One of these holds a latch lever and its spring to the sliding member of a server rail, and is the lever's pivot.
- Sliding member: 1.2 mm sheet with a 3.1 mm hole, countersunk at 90° to 4.4 mm on the far side. That side lies against a server, so nothing may stand out of it.
- Lever: 1.5 mm thick, 4.2 mm hole, turns freely by 4°.
- Spring: 1.0 mm wire on top of the lever, bent round the pivot with an inside radius of 2.05 mm. It must not lift off.
- Other parts pass 3.4 mm above the sheet.
- The lever pulls sideways with up to 200 N.
- The lever may rock only slightly.
- Yearly need: 60,000.

The pivot must stay loose while the joint is tight, so this is a shoulder rivet: the shoulder seats on the sheet, and only the tail is upset.

The shoulder is 4 mm in diameter, 0.2 mm less than the lever's hole. Lever and wire together take 2.5 mm, and a length of 2.7 mm leaves 0.2 mm of end play, enough to turn and little enough to limit rocking. The head is 6 mm across and covers most of the spring's bow. At 0.5 mm thick it ends 3.2 mm above the sheet, under the parts that pass. Its upper edge is rounded by 0.4 mm.

The tail fills the hole and the countersink and ends flush. Its 3.1 mm section has 7.5 mm², so 200 N shears it at 27 MPa. Soft C10C is strong enough for that, cold heads well and upsets without cracking. It is zinc plated.

CAD program (CadQuery, mm):

```python
"""Pivot rivet."""

import cadquery as cq

T = 1.2
RIVET = 3
RIVET_HOLE = 3.1
LEVER_T = 1.5
LATCH_WIRE = 1
SHOULDER_D, HEAD_D, HEAD_H = 4, 6, 0.5
LATCH_END_PLAY = 0.2
LATCH_SHOULDER = LEVER_T + LATCH_WIRE + LATCH_END_PLAY
SINK_D = 4.4  # the rivets end flush


def flush_rivet(top, formed):
    """Its shoulder stands on z = 0; the tail is upset flush into a countersink."""
    r, sink = RIVET_HOLE / 2, (SINK_D - RIVET_HOLE) / 2
    length = (T * r**2 + sink**2 * (r + sink / 3)) / (RIVET / 2) ** 2
    tail = [(r, 0), (r, sink - T), (SINK_D / 2, -T), (0, -T)] if formed else [(RIVET / 2, 0), (RIVET / 2, -length), (0, -length)]
    return (
        cq.Workplane("XZ")
        .polyline([*top, (SHOULDER_D / 2, 0), *tail])
        .close()
        .revolve(360, (0, 0), (0, 1))
        .edges(">Z")
        .fillet(0.4)
    )


formed = True
shoulder = LATCH_SHOULDER

crown = shoulder + HEAD_H

result = flush_rivet([(0, crown), (HEAD_D / 2, crown), (HEAD_D / 2, shoulder), (SHOULDER_D / 2, shoulder)], formed)
```
